- Keeps rain out of the joint between a drone's nose box and the flat plate above it.
- Datum: the plate's centre line and middle; x across, y aft, mm.
- The box's rim is 4.5 wide along the front and both sides. Its outside runs from x = -81 to 81 and from y = -251 to -216.
- Its back wall is 3 thick, from y = -216 to -213, and reaches x = ±94.2.
- Rim and back wall stop 2.9 below the plate.
- Four round feet, 5.5 in diameter, touch the plate at (±14,-243) and (±73.5,-221) and take the screws' load. Each stands in the middle of a boss, 11 across and 13 along y, whose flat top is level with the rim.
- The box is slid 17 back along y when fitted, and comes off for service.
- 100 a year.

The feet fix the gap at 2.9 mm, so the screws cannot crush the seal and only its thickness is left to choose. Closed-cell foam 4 mm thick is squeezed by 27%. That closes the joint. The weak spot is fitting: as the box slides back, its two front feet go from y = -260 to -243, right across the front strip. They touch the plate and so leave no room for 4 mm of foam: a plain strip is torn or peeled off at the first fitting, and lets rain in.

So the front strip has a slot 6 mm wide at x = ±14, open to the front and ending in a 3 mm radius round the foot's place at y = -243. That leaves a foot 0.25 mm on each side, and nothing guides the box sideways as its front feet go in, so each slot's mouth flares to 12 mm at the front edge. Behind each slot the strip loops round the foot, 3.5 mm wide, where the foot's boss squeezes it as the rim does elsewhere: over its full width behind the foot, and over 2.5 mm of it at the foot's sides. The frame stays closed and in one piece. Rim and bosses still rub along the foam, so it must be checked for tears each time.

I cut it by laser as one closed frame, with no joints at the corners to leak. It is bonded to the plate, so it stays in place when the box is taken off.

Front and side strips are 4.5 mm wide, like the rim, and clear the feet once the box is home. The back wall is thinner and wider than the rest, so the rear strip is 6 mm wide and runs out to x = ±94.2. It laps 3 mm past the wall, which keeps the wall covered if the box stops a little too far back.

The part in CadQuery (millimetres):

```python
"""Nose gasket. Bonded under the lower plate; it covers the box's thin back wall to both ends, and laps past it.
Its front strip loops round the box's two front feet, which slide in by slots."""

import cadquery as cq

TRAY_HALF = 96
TRAY_END = 216
TRAY_T = 1.5
NOSE_HALF = 81
NOSE_FRONT = -251
NOSE_RIM = 4.5
BAY_FRONT = -213
NOSE_FOAM = 4
NOSE_LAP = 3
FOOT_X, FOOT_Y = 14, -243  # the front feet's places once the box is home
SLOT_HALF, MOUTH_HALF = 3, 6  # half widths of a foot's slot and of its flared mouth; a foot is 5.5 across
LOOP = 3.5  # the strip's width round a slot


def both_sides(half):
    """The corners of a symmetric outline, from those of its right half."""
    return [*half, *[(-x, y) for x, y in reversed(half)]]


def block(low, high):
    size = [b - a for a, b in zip(low, high)]
    return cq.Workplane("XY", origin=low).box(*size, centered=False)


def round_ended(x, half):
    """From the strip's front edge back to a round end about a foot's place."""
    return (
        cq.Workplane("XY")
        .moveTo(x - half, NOSE_FRONT)
        .lineTo(x + half, NOSE_FRONT)
        .lineTo(x + half, FOOT_Y)
        .threePointArc((x, FOOT_Y + half), (x - half, FOOT_Y))
        .close()
        .extrude(NOSE_FOAM)
    )


TRAY_INSIDE = TRAY_HALF - TRAY_T

wing = TRAY_INSIDE - 0.3
part = (
    cq.Workplane("XY")
    .polyline(both_sides([(NOSE_HALF, NOSE_FRONT), (NOSE_HALF, -TRAY_END), (wing, -TRAY_END), (wing, BAY_FRONT + NOSE_LAP)]))
    .close()
    .extrude(NOSE_FOAM)
    .edges("|Z and (<Y or >Y)")
    .fillet(2)
    .cut(block((NOSE_RIM - NOSE_HALF, NOSE_FRONT + NOSE_RIM, 0), (NOSE_HALF - NOSE_RIM, -TRAY_END, NOSE_FOAM)))
)
for x in (-FOOT_X, FOOT_X):
    mouth = (
        cq.Workplane("XY")
        .polyline([(x - MOUTH_HALF, NOSE_FRONT), (x + MOUTH_HALF, NOSE_FRONT), (x, NOSE_FRONT + MOUTH_HALF)])
        .close()
        .extrude(NOSE_FOAM)
    )
    part = part.union(round_ended(x, SLOT_HALF + LOOP)).cut(round_ended(x, SLOT_HALF)).cut(mouth)

result = part
```
